People lift this microscope with one hand under its arm. The arm is a channel, open below; your cover closes it and is what the fingers press on.

x runs rearward from the optical axis, z up from the bench. The channel is 72.5 mm wide inside at its lower edge and about 1 mm narrower at the roof. Its lower edge passes through (84.5, 241), (110, 219.5), (128.5, 194) and (138, 168). Its roof passes through (60, 276), (94, 268.5) and (122.5, 257). The foot stands on a ledge at z 168, which rises 0.6 degrees rearward and has two M3 threads at x 110, 8 mm either side of the middle. The front end meets the nosepiece's rear face at x 52.5, between z 264 and 277.

Load: 150 N upward over a hand's width of 80 mm. It is wiped with ethanol. We build 2,000 a year.

The cover is a curved ABS moulding with a skin of about 2 mm. It is some 71.5 mm wide, so it stands about 0.5 mm clear of the channel's walls and cannot lean on them.

Three ribs, 24 mm apart, therefore carry the hand's load. They stop 0.2 mm under the roof and bear on it as soon as the skin gives. Spread over 80 x 70 mm, 150 N bends the skin between them at about 2.5 MPa. The ribs thin from at most 2 mm at the skin to about 0.75 mm at their deepest, which gives them draft.

The grip stands slightly proud of the arm's edges, so fingers meet plastic first. Its front rises into the arm and ends behind the nosepiece. A tongue 28 mm wide at the foot takes the two screws.

CAD program (build123d, mm):

```python
"""Throat cover."""

from collections import namedtuple
from math import radians, tan
from build123d import *

LEDGE_Z = 168
NOSE_Z = 280
COARSE_PITCH = {2: 0.4, 2.5: 0.45, 3: 0.5, 4: 0.7, 5: 0.8, 6: 1}
UP = (0, 0, 1)
LEFT = (0, 1, 0)
CUT, KEEP, SIDES = Mode.SUBTRACT, Mode.INTERSECT, (-1, 1)
Bore = namedtuple("Bore", "at way d depth kind pitch")


def mirrored(half):
    """An outline from its half on one side of the first axis."""
    return half + [(p[0], -p[1], *p[2:]) for p in half[::-1] if p[1]]


def oblong(u0, u1, v0, v1, r=0):
    return [(u0, v0, r), (u1, v0, r), (u1, v1, r), (u0, v1, r)]


def outline(points):
    """A sketch from corners (u, v) or (u, v, radius); a list among them is a spline on from the corner before."""
    with BuildSketch() as sketch:
        with BuildLine():
            last = points[0]
            for p in [*points[1:], points[0]]:
                run = p if isinstance(p, list) else [p]
                if run[-1][:2] != last[:2]:
                    (Spline if run is p else Line)(*[q[:2] for q in (last, *run)])
                last = run[-1]
        make_face()
        for u, v, *r in [p[-1] if isinstance(p, list) else p for p in points]:
            if any(r):
                fillet(sketch.vertices().sort_by_distance((u, v, 0))[0], r[0])
    return sketch.face()


def slab(points, start, end, plane=Plane.XY, mode=Mode.ADD, taper=0):
    face = outline(points)
    if taper:
        small = Face(face.outer_wire().offset_2d(-abs(end - start) * tan(radians(taper))))
        loft([plane.offset(start) * face, plane.offset(end) * small], ruled=True, mode=mode)
    else:
        extrude(plane.offset(start) * face, end - start, plane.z_dir, mode=mode)


def blend(lower, start, upper, end, plane=Plane.XY, mode=Mode.ADD):
    loft([plane.offset(start) * outline(lower), plane.offset(end) * outline(upper)], ruled=True, mode=mode)


def bores(places, way, d, depth, kind="drill", pitch=0):
    """Holes of one size; kind is drill, flat, ream, tap, sink (90 degrees), mill or back (faced from behind)."""
    return [Bore(Vector(p), Vector(way).normalized(), d, depth, kind, pitch or COARSE_PITCH.get(d)) for p in places]


def level(points, z):
    return [(x, y, z) for x, y in points]


def drill(holes):
    tools = []
    for h in holes:
        plane = Plane(h.at, z_dir=h.way)
        tools.append(Solid.make_cone(h.d / 2, 0, h.d / 2, plane) if h.kind == "sink" else Solid.make_cylinder(h.d / 2, h.depth, plane))
        if h.kind == "tap":
            tools[-1] += Solid.make_cylinder(round(h.d - h.pitch, 2) / 2, h.depth + 2.5 * h.pitch, plane)
    for tool in tools:
        add(tool, mode=CUT)


COVER_SCREWS = [(110, -8), (110, 8)]


def tapered(half0, z0, half1, z1, r=0):
    return [(-half0, z0), (half0, z0), (half1, z1, r), (-half1, z1, r)]


def arm_channel():
    with BuildPart() as channel:
        blend(tapered(38.8, 160, 37.5, 285), -60, tapered(35.7, 160, 34.4, 285), 210, Plane.YZ)
        slab([(-60, LEDGE_Z - 2), (205, LEDGE_Z + 0.8), [(198, 182.5), (174.5, 215.5), (152, 238), (122.5, 257.2), (94, 268.5), (60, 276.3), (32, 279.1)], (-60, 280.1)],
             -45, 45, Plane.XZ, KEEP)
    return channel.part


COVER_FACE = [(52.7, 270.5), (83.2, 249.8, 3), (85, 240.5), [(108, 219), (126, 194), (134.6, LEDGE_Z + 2.45)]]
COVER_SOLE = [(104, LEDGE_Z - 0.25), (137, LEDGE_Z + 0.1)]
COVER_HOLES = bores(level(COVER_SCREWS, LEDGE_Z - 0.25), UP, 3.4, 3)
COVER_MIDDLE = [(52.7, NOSE_Z), (52.7, 271.5), (83.5, 250), (86, 241), [(108.8, 219.7), (127, 194.5), (135.5, LEDGE_Z + 2)], (135.5, NOSE_Z)]
COVER_RIBS, RIB_PLANE = (-24, 0, 24), Plane((0, 0, 0), x_dir=LEFT, z_dir=(10, 0, 7))  # they lead a carrying hand's load into the arm's roof
holes = COVER_HOLES

with BuildPart() as ribs:
    for y in COVER_RIBS:
        blend(oblong(y - 1, y + 1, 50, 210), 198, oblong(y - 0.35, y + 0.35, 50, 210), 256, RIB_PLANE)
    slab(COVER_MIDDLE, -30, 30, Plane.XZ, KEEP)
    add(Pos(Z=-0.2) * arm_channel(), mode=KEEP)
with BuildPart() as cover:
    slab([*COVER_SOLE, [(127.8, 195), (109.5, 220.4), (86.8, 241.7)], (85, 251, 5), (52.7, 272.8), *COVER_FACE, (104, LEDGE_Z + 2.12)], -40, 40, Plane.XZ)
    blend(mirrored([(50, 36.9), (140, 35.9)]), 165, mirrored([(50, 35.8), (140, 34.8)]), 275, mode=KEEP)
    for s in SIDES:
        slab(oblong(100, 134, s * 14, s * 42, 2), 160, LEDGE_Z + 2.5, mode=CUT)
    add(ribs.part)
    drill(holes)

result = cover.part
```
